Design the clamping screw for a circuit breaker's cable terminal. Its tip presses on a copper strap, and its thread draws a steel cage forward to grip the cable. Depths are measured forward from the strap's front face.

- Cage: tapped M6, 5.4 mm thick. It starts 0.2 mm from the strap and travels 9.9 mm forward.
- Cover: a 7 mm screwdriver hole over the screw. Its inner rim is at 18.7 mm and the outer face at 21.5 mm.
- The screw must never fall out through this hole, however far it is slackened.
- The head is live, and must stay behind the inner rim, out of a finger's reach.
- Room round the head: 9.5 mm in diameter.
- Electricians use either a cross or a flat screwdriver.
- Torque 3.5 N·m, giving about 2.9 kN on the strap.
- Air −30 to 70 °C, warmed further by 63 A.
- Quantity: 600,000 a year.

At 600,000 a year the screw is cold headed with its cross recess, slotted, and given a rolled M6 thread. The boron steel is hardened to class 8.8, which yields at 640 MPa. In the thread's core, 4.77 mm across, 2.9 kN gives 2,900 / 17.9 = 162 MPa, and the twist adds 16 × 3,500 / (π × 4.77³) = 164 MPa of shear.

The thread is 15.5 mm long, the sum of the cage's 0.2 mm gap, 5.4 mm roof and 9.9 mm travel. A 1 mm neck at rolling diameter separates it from the head.

The head is 8.2 mm across, so it cannot pass the 7 mm hole, and its top is at 18.5 mm while the tip rests on the strap, 0.2 mm under the inner rim. The flat top is 7.6 mm across, wider than the hole, so a slackened screw rises only by this play and stops against the rim, with the live head still behind it. A bevel 1.5 mm wide and 0.6 mm high would narrow the top to 5.2 mm and let it rise (3.5 − 2.6) × 0.6 / 1.5 = 0.36 mm into the hole. The cross recess is 1.7 mm deep and stops 0.3 mm above the neck. A 1 mm slot across the head takes a flat blade.

The tip is flat, 4.8 mm across, and spreads the force on the copper: 2,900 / 18.1 = 160 MPa.

CAD program (CadQuery, mm):

```python
"""Terminal screw."""

import cadquery as cq

SCREW_SHANK = 16.5
SCREW_THREAD = 15.5
SCREW_L = 18.5  # 0.2 under the rim of the cover's hole


def cross(size, arm):
    a, s = arm / 2, size / 2
    return [(s, -a), (s, a), (a, a), (a, s), (-a, s), (-a, a), (-s, a), (-s, -a), (-a, -a), (-a, -s), (a, -s), (a, -a)]


TERMINAL_SCREW = [(0, 0), (2.4, 0), (3, 0.6), (3, SCREW_THREAD), (2.68, SCREW_THREAD), (2.68, SCREW_SHANK),
                  (4.1, SCREW_SHANK), (4.1, SCREW_L - 0.3), (3.8, SCREW_L), (0, SCREW_L)]  # flat top wider than the hole
TERMINAL_DRIVE, TERMINAL_SLOT = (cross(4.8, 1.3), SCREW_L - 1.7), (1, SCREW_L - 0.9)

drive = cq.Workplane("XY", origin=(0, 0, TERMINAL_DRIVE[1])).polyline(TERMINAL_DRIVE[0]).close().extrude(3)
slot = (
    cq.Workplane("XY", origin=(0, 0, TERMINAL_SLOT[1]))
    .rect(10, TERMINAL_SLOT[0])
    .extrude(22 - TERMINAL_SLOT[1])
)

screw = (
    cq.Workplane("XZ")
    .polyline(TERMINAL_SCREW)
    .close()
    .revolve(360, (0, 0), (0, 1))
    .cut(drive)
    .cut(slot)
)

result = screw
```
